Everything on a small four-rotor drone bolts to this base. In mm from the craft's centre, nose towards −y, it takes motors at (±54.5, ±39), each on four M2 screws on a 9 mm circle with a 4 mm shaft clip hanging below; a control board on M2 screws at (±18, −3.5) and (0, −3.5 ± 18), whose central USB-C socket is reached from below by a plug body of 12 by 6.5 mm; posts at (±8.8, 33.8) and camera plates at (±12.6, −36) and (±12.6, −42), all M2; 1.9 mm wall pegs at (±15.7, −13.6) and (±16, 6.6); a 9 mm buzzer at (0, −28.8); a 3.7 mm peg at (0, 21.8); and a bumper's M2 screw at (0, −49.4). Each motor lifts 3 N, and a crash can put 100 N on one, which mustn't leave the arm bent. Mass matters. We need 300 a year.

The 100 N crash load sets the material. I mill the plate in one piece from 3 mm aluminium 7075-T6, with arms tapering from about 9.5 to 7 mm. Flutes 3.8 mm wide and 2.2 mm deep lighten the underside of each arm's outer part, where bending is smaller. The weakest section, at a rear flute's inner end, has a modulus of 9.0 mm³ at 34 mm from the motor, so it yields near 500 × 9.0/34 = 130 N.

Each arm ends in a tip that reaches past the motor. A 5 mm hole clears the shaft clip. The board's screws run in threads cut in the plate, with heads sunk 1 mm, which leaves 2 mm of thread. A 13 by 7.5 mm opening passes the USB plug. Under the board there is a round pocket 1.2 mm deep, with slots through it. Counterbores take press nuts flush, one of them for the bumper.

The model, in FreeCAD:

```python
"""Bottom plate."""

import math
import FreeCAD as App
import Part
from FreeCAD import Vector

M2 = 2.0
M2_CLEAR = 2.2
PRESS_NUT_D = 3.0
PRESS_FLANGE_D = 3.8
PRESS_FLANGE_H = 0.6
DECK = 3.0
POST_X, POST_Y = 8.8, 33.8
MOTOR_X, MOTOR_Y, ARM_ANGLE = 54.5, 39.0, 30.0
MOTOR_PCD, SHAFT_HOLE, TIP_NUT = 9.0, 5.0, 8.2  # 4 x M2 on the 9 mm motor circle
STACK = 25.5
STACK_R = STACK / math.sqrt(2)
BOARD_Y = -3.5
WELL_D, WELL_DEPTH, VENT_W = 29.4, 1.2, 2.4
WELL_VENTS = [(4, -12.3, -7), (4, 7, 12.3), (8, -10.5, -1), (8, 1, 10.5), (12, -5, 5), (0, -13, -8), (0, 8, 13)]  # x, from y, to y
NOSE_VENTS = [(0, -46, -34.3), (4, -46, -33.8), (8, -43, -25.2)]
USB_WAY_W, USB_WAY_L, USB_WAY_R = 7.5, 13.0, 2.5  # passes the body of a USB-C plug
FLUTE_W, FLUTE_DEPTH, FLUTE_XS = 3.8, 2.2, (26.0, 44.0)
STUD_SEAT_D, STUD_SEAT = 3.7, 1.0  # the board's screws are sunk, and drawn tight in threads of the plate
TIE_D, TIE_HOLES = 3.3, [(13.2, 19.5), (13.3, -24.2)]
TIE_SLOT = (9.2, 17.5, 22.5)
TAIL_SLOT = [(0, 26.4, 12), (7.6, 25.2, 1.8), (7.6, 29.4, 1.8), (0, 31.4, 12)]
BUMPER_Y = -49.4
PAD = [(-2.3, 7.8, 2.2), (0.9, 5.3, 2.2), (4.9, 6.5, 2.2), (7, 3.3, 2.2), (12, 1.6, 1.8), (12, -1.4, 1.8), (7, -4.4, 4), (3.8, -8, 1.6), (-3, -5.2, 18)]
NOSE = [(2.4, -52.4, 2), (4.8, -48.8, 3), (11, -47, 4), (15.9, -47.6, 2.2), (15.9, -26.2, 4.3), (45.8, -39.5, 3)]
WAIST = [(44, -30.6, 20), (17.6, -16.2, 5), (17.8, -8.8, 4), (21.4, -5.6, 2.8), (21.4, -1.4, 2.8), (18, 1.8, 4), (18.2, 9.5, 4)]
TAIL = [(46.2, 35.6, 3), (12.3, 17.9, 6), (12.3, 40, 3.5), (0, 32.2, 9)]
CAGE_X = 12.6
CAGE_FOOT_YS = (-36.0, -42.0)
WALL_PEGS = [(15.7, -13.6), (16, 6.6)]
CAP_Y = 21.8
SEAT_PEG = 4.0
BUZZER_D = 9.0
BUZZER_Y = -28.8
BUZZER_PLAY = 0.2
MOTORS = {"front left": (1, -1), "front right": (-1, -1), "rear right": (-1, 1), "rear left": (1, 1)}


def on_arm(sx, sy, along, across=0.0):
    """A point of a motor pad; across points away from the other arm of that side."""
    c, s = math.cos(math.radians(ARM_ANGLE)), math.sin(math.radians(ARM_ANGLE))
    return sx * (MOTOR_X + along * c - across * s), sy * (MOTOR_Y + along * s + across * c)


def arm_middle(sy, x):
    """The y of the middle of the front (-1) or rear (1) arms at x."""
    edges = [NOSE[-2:], WAIST[:2]] if sy < 0 else [TAIL[:2], [WAIST[-1], on_arm(1, 1, *PAD[-1][:2])]]
    slopes = [(b[1] - a[1]) / (b[0] - a[0]) for a, b in edges]
    ys = [a[1] + slope * (x - a[0]) for (a, _), slope in zip(edges, slopes)]
    return sum(ys) / 2


def polar(r, angle):
    return r * math.cos(math.radians(angle)), r * math.sin(math.radians(angle))


def both(points):
    return [(s * x, *rest) for x, *rest in points for s in ((1, -1) if x else (1,))]


def square(side, y):
    return both([(side / 2, y - side / 2), (side / 2, y + side / 2)])


def whole(half):
    return half + [(-x, y, r) for x, y, r in reversed(half) if x]


def profile(corners):
    """A flat outline through corners (x, y, radius)."""
    arcs = []
    for a, (x, y, r), b in zip(corners[-1:] + corners[:-1], corners, corners[1:] + corners[:1]):
        p = Vector(x, y, 0)
        u = (Vector(a[0], a[1], 0) - p).normalize()
        v = (Vector(b[0], b[1], 0) - p).normalize()
        half = u.getAngle(v) / 2
        middle = p + (u + v).normalize() * (r / math.sin(half) - r)
        arcs.append((p + u * (r / math.tan(half)), middle, p + v * (r / math.tan(half))))
    edges = []
    for arc, following in zip(arcs, arcs[1:] + arcs[:1]):
        edges.append(Part.Arc(*arc).toShape())
        edges.append(Part.LineSegment(arc[2], following[0]).toShape())
    return Part.Face(Part.Wire(edges))


def slot(a, b, width):
    """A flat slot with its end arcs centred on a and b."""
    along = (b - a).normalize() * (width / 2)
    side = Vector(-along.y, along.x, 0)
    return Part.Face(Part.Wire([
        Part.LineSegment(a - side, b - side).toShape(),
        Part.Arc(b - side, b + along, b + side).toShape(),
        Part.LineSegment(b + side, a + side).toShape(),
        Part.Arc(a + side, a - along, a - side).toShape(),
    ]))


def cylinders(d, height, places, z=0.0):
    return [Part.makeCylinder(d / 2, height, Vector(x, y, z)) for x, y in places]


MOTOR_HOLES = [on_arm(*m, *polar(MOTOR_PCD / 2, 45 + 90 * k)) for m in MOTORS.values() for k in range(4)]
BOARD_HOLES = [(x, BOARD_Y + y) for x, y in (polar(STACK_R, 90 * k) for k in range(4))]
POSTS = both([(POST_X, POST_Y)])
CAGE_FEET = both([(CAGE_X, y) for y in CAGE_FOOT_YS])
PRESS_NUTS = [on_arm(*m, TIP_NUT) for m in MOTORS.values()] + square(STACK, BOARD_Y) + [(0, BUMPER_Y)]
VENTS = both([(x, BOARD_Y + a, BOARD_Y + b) for x, a, b in WELL_VENTS] + NOSE_VENTS + [TIE_SLOT])


def bottom_outline():
    front, rear = ([(*on_arm(1, sy, u, v), r) for u, v, r in PAD] for sy in (-1, 1))
    return profile(whole(NOSE + front + WAIST + rear[::-1] + TAIL))


def flutes():
    faces = []
    for sx, sy in MOTORS.values():
        a, b = (Vector(sx * x, arm_middle(sy, x), 0) for x in FLUTE_XS)
        faces.append(slot(a, b, FLUTE_W))
    return faces


def usb_way():
    return profile([(sx * USB_WAY_W / 2, BOARD_Y + sy * USB_WAY_L / 2, USB_WAY_R) for sx, sy in ((1, -1), (1, 1), (-1, 1), (-1, -1))])


plate = bottom_outline().extrude(Vector(0, 0, DECK))
plate = plate.cut(Part.makeCylinder(WELL_D / 2, WELL_DEPTH, Vector(0, BOARD_Y, DECK - WELL_DEPTH)))

openings = [usb_way(), profile(whole(TAIL_SLOT))]
for x, y0, y1 in VENTS:
    openings.append(slot(Vector(x, y0 + VENT_W / 2, 0), Vector(x, y1 - VENT_W / 2, 0), VENT_W))
cuts = [face.extrude(Vector(0, 0, DECK)) for face in openings]
for d, places in ((M2_CLEAR, MOTOR_HOLES + POSTS + CAGE_FEET + both(WALL_PEGS)), (M2, BOARD_HOLES), (SHAFT_HOLE, [on_arm(*m, 0) for m in MOTORS.values()]),
                  (TIE_D, both(TIE_HOLES)), (BUZZER_D + BUZZER_PLAY, [(0, BUZZER_Y)]), (SEAT_PEG, [(0, CAP_Y)])):
    cuts += cylinders(d, DECK, places)
plate = plate.cut(cuts)

plate = plate.cut(cylinders(PRESS_NUT_D, DECK, PRESS_NUTS))
plate = plate.cut(cylinders(PRESS_FLANGE_D + 0.1, PRESS_FLANGE_H, PRESS_NUTS, DECK - PRESS_FLANGE_H))
plate = plate.cut(cylinders(STUD_SEAT_D, STUD_SEAT, BOARD_HOLES))
plate = plate.cut([face.extrude(Vector(0, 0, FLUTE_DEPTH)) for face in flutes()])

result = plate.removeSplitter()
Part.show(result)
```
